Design the sides and back of a floor-standing control cabinet, 60 a year. Datum: front left lower corner, x right, y back, z up; mm.

- Floor and roof: 2 mm sheets, 730 wide, back edge at y 290, outer faces at z 0 and 1,190. From x 29 to 701 their front edges turn into the door opening as lips, 45 high with their front at y 22; beside these lips the sheets start at y 26.
- The door fills y 0 to 20. Its gasket needs a flat rim to press on, and its latch must hook behind that rim.
- A 620 × 900 equipment plate goes in through the front. It hangs on four posts with 12 mm ends on the back, at x 75 and 655, z 210 and 1,070.
- Right wall, as y/z. M20 fittings: 90/260, 135/260, 180/260, 110/780, 235/900, 235/950, 235/1,010. 22 mm switches: 110/1,000, 110/1,120. M6 earth stud: 235/730.
- Back: M20 gland at x 60, z 50.

The fitted cabinet weighs about 65 kg and is lifted by its roof. Workshop dust.

Sides and back are one sheet, so the only upright seams are the short ones beside the front lips of floor and roof. It is 2 mm DC01, 1,186 mm high to fit between floor and roof. The blank is about 1,310 mm long, laser cut with all its holes, then bent four times: the front lips first, then the sides.

The lips turn inward at y 22, 2 mm behind the door. At 28 mm wide they give the gasket its rim at the sides and the latch its hold, and they stiffen the front edges. They end 1 mm from the lips of floor and roof. At all four front corners this seam, and the 2 mm slot between the shell's lip and the floor or roof sheet, must be welded shut to keep the dust out, and the seam ground flush at the front, where the gasket crosses it. The opening between them is 674 mm, so the 620 mm plate passes.

Holes are 20.4 mm for the M20 fittings and 22.3 mm for the switches. Four 12.2 mm holes in the back take the posts' ends, which are plug welded from outside, so no screw goes through the back wall. A 6 mm hole takes the earth stud.

The model, in CadQuery:

```python
"""Cabinet shell."""

import cadquery as cq

CABINET_SIZE = (730, 290, 1190)
SHEET = 2
BEND_R = 2
LIP = 28
DOOR_DEPTH = 20
DOOR_GAP = 2
CONTROL_HOLE = 22.3
GLAND_HOLE = 20.4
POST_HOLE = 12.2
PANEL_Z = 640
PANEL_SCREWS = (580, 860)
CLINCH_STUD = 6
CABINET_GLANDS = [(90, 260), (135, 260), (180, 260), (110, 780)]
PEDAL_GLAND = (60, 50)
ISOLATOR_PLACE = (110, 1000)
MODE_PLACE = (110, 1120)
WALL_Y, WALL_SOCKET_Z = 235, (950, 1010, 900)  # on the right wall, the robot's two sockets and the gate's

WALL_SOCKETS = [(WALL_Y, z) for z in WALL_SOCKET_Z]
SHELL_EARTH = (WALL_Y, 730)

width, depth, _ = CABINET_SIZE
height = CABINET_SIZE[2] - 2 * SHEET
front = DOOR_DEPTH + DOOR_GAP

inside = (
    cq.Workplane("XY", origin=(SHEET, front + SHEET, SHEET))
    .box(width - 2 * SHEET, depth - front - 2 * SHEET, height, centered=False)
    .edges("|Z")
    .fillet(BEND_R)
)
doorway = cq.Workplane("XY", origin=(LIP, front, SHEET)).box(width - 2 * LIP, 2 * SHEET, height, centered=False)

shell = (
    cq.Workplane("XY", origin=(0, front, SHEET))
    .box(width, depth - front, height, centered=False)
    .edges("|Z")
    .fillet(BEND_R + SHEET)
    .cut(inside)
    .cut(doorway)
)

right_wall = cq.Workplane("YZ", origin=(width, 0, 0))
back_wall = cq.Workplane("XZ", origin=(0, depth, 0))
panel = cq.Workplane("XZ", origin=(width / 2, depth, PANEL_Z))

result = (
    shell
    .copyWorkplane(right_wall)
    .pushPoints(CABINET_GLANDS + WALL_SOCKETS)
    .circle(GLAND_HOLE / 2)
    .cutBlind(-SHEET)
    .copyWorkplane(back_wall)
    .pushPoints([PEDAL_GLAND])
    .circle(GLAND_HOLE / 2)
    .cutBlind(SHEET)
    .copyWorkplane(right_wall)
    .pushPoints([ISOLATOR_PLACE, MODE_PLACE])
    .circle(CONTROL_HOLE / 2)
    .cutBlind(-SHEET)
    .copyWorkplane(panel)
    .rarray(*PANEL_SCREWS, 2, 2)
    .circle(POST_HOLE / 2)
    .cutBlind(SHEET)  # plug welds
    .copyWorkplane(right_wall)
    .pushPoints([SHELL_EARTH])
    .circle(CLINCH_STUD / 2)
    .cutBlind(-SHEET)
)
```
